Two folding cable links in a rack drawer, one above the other, start from the front wall of its electronics box. This bracket holds both of their fixed pivots. Datum: x from the drawer's middle, y back from the rack ears, z up from the underside (mm).
- Box wall: face at y 492. M3 screws come forward through it at x −130 and −105, z 25.
- Pivots: M3 screws with a 4 mm shoulder 2.2 long, entered from above at y 482. The arm at x −130 has its underside at z 18.2; the arm at x −105, at z 33.8. Both arms are 2 thick and must turn freely.
- Each link overhangs sideways. Allow 0.2 N·m at each pivot.
- 2,000 a year.

Both pivots hang on the same pair of screws, so one piece can hold them and keep their spacing. It is a small plate on the box wall with two tongues, each 14 mm wide. One folds forward low down and the other high up, which gives two shelves from a single flat blank with an 11 mm gap between them.

The shelves' upper faces lie at z 18.1 and 33.7, 0.1 mm under the arms. The screws' shoulders seat on them and leave the arms free to turn. The shelves reach 17 mm out from the wall, 7 mm past the pivots.

The sideways overhang twists a shelf: 3 x 200 N·mm over 14 x 2² mm³ is about 11 MPa. DC01 at 2 mm is plenty, and it gives four turns of M3 thread. All four holes are tapped in the sheet, so there are no nuts to hold in front of the wall or under the shelves. Lasered, folded, tumbled and zinc plated.

CAD program (CadQuery, mm):

```python
"""Link bracket."""

import cadquery as cq

PLATE = 2
M3 = 3
DECK_Z = 14
CARRIAGE_TOP = 42
BOX_Y = 492
LINK_R = 20
LINK_Y = 482
LINK_SCREW_Z = 25
LOWER_PIVOT, UPPER_PIVOT = (-130, LINK_Y - 2 * LINK_R), (-105, LINK_Y - 2 * LINK_R)
STEP = PLATE + 0.1  # an arm's thickness and 0.1 of play


def fold(x, shelf, width=14):
    """An upright tab on the box wall, bent forward into a shelf whose middle is at the given height."""
    up = 1 if shelf < LINK_SCREW_Z else -1  # from the shelf towards the screw
    t = PLATE / 2
    tip = LINK_SCREW_Z + 4 * up
    front = LINK_Y - 7
    bend_y, bend_z = BOX_Y - 2 * PLATE, shelf + (t + PLATE) * up  # inner radius PLATE, outer 2 * PLATE
    return (
        cq.Workplane("YZ", origin=(x - width / 2, 0, 0))
        .moveTo(BOX_Y, tip)
        .lineTo(BOX_Y, bend_z)
        .tangentArcPoint((bend_y, shelf - t * up), relative=False)
        .lineTo(front, shelf - t * up)
        .lineTo(front, shelf + t * up)
        .lineTo(bend_y, shelf + t * up)
        .tangentArcPoint((BOX_Y - PLATE, bend_z), relative=False)
        .lineTo(BOX_Y - PLATE, tip)
        .close()
        .extrude(width)
    )


LOWER_LINK, UPPER_LINK = DECK_Z + 2.1, CARRIAGE_TOP - 4.1  # the underside of the lower link's front arm, and the upper face of the upper link's
LOWER_ROOT, UPPER_ROOT = LOWER_LINK + STEP, UPPER_LINK - STEP - PLATE  # the rear arms' undersides

y, roots = BOX_Y - PLATE / 2, ((LOWER_PIVOT[0], LOWER_ROOT), (UPPER_PIVOT[0], UPPER_ROOT))
bracket = cq.Workplane("XY", origin=((LOWER_PIVOT[0] + UPPER_PIVOT[0]) / 2, y, LINK_SCREW_Z)).box(
    UPPER_PIVOT[0] - LOWER_PIVOT[0], PLATE, 8
)
for x, z in roots:
    shelf = z - STEP + PLATE / 2
    bracket = (
        bracket.union(fold(x, shelf))
        .cut(cq.Workplane("XY", origin=(x, LINK_Y, shelf)).circle(M3 / 2).extrude(PLATE, both=True))
        .cut(cq.Workplane("XZ", origin=(x, y, LINK_SCREW_Z)).circle(M3 / 2).extrude(PLATE, both=True))
    )

result = bracket
```
